In a small speaker enclosure the wires leave through an open gap in the ring round the speaker. Sound must not leak out there.

- The gap is 4 mm wide and 2.4 mm high. The ring's wall is 1.6 mm thick beside the speaker's rim and 2.6 mm below it.
- Two wires of 0.7 mm lie in a groove below it, level with the gap's floor.
- A gasket of 3 mm self-adhesive closed-cell foam closes the top when the case is shut, which presses it to 2 mm on the ring.
- The seal goes in by hand after the wires, and must come out again if the speaker is changed.
- The shop wants to stock as few materials as possible.
- 1,500 enclosures a year, one gap in each.

A block of the gasket's foam does this without a new material. It is die-cut to 5 x 3 mm from the 3 mm sheet.

Across the gap it is 5 mm in 4, so it is squeezed by a fifth. In height the block and the equally soft gasket, 3 mm each, share 2.4 + 2 = 4.4 mm, so both are squeezed by about 27%. The block thus presses on the sides, on the wires and on the gasket above. Through the wall it measures 3 mm. Pushed in as far as the speaker's rim, it stands out of the ring by 1.4 mm, which gives tweezers something to hold.

Closed cells keep air from passing through the foam itself. The adhesive holds the block until the case is shut, and it can be peeled out with the gasket.

The model, in FreeCAD:

```python
"""Gap seal."""

import FreeCAD as App
import Part
from FreeCAD import Vector

GASKET_T = 3
BLOCK_L, BLOCK_W = 5, 3  # foam block that shuts the gap

block = Part.makeBox(BLOCK_L, BLOCK_W, GASKET_T, Vector(-BLOCK_L / 2, -BLOCK_W / 2, 0))

result = block
Part.show(result)
```
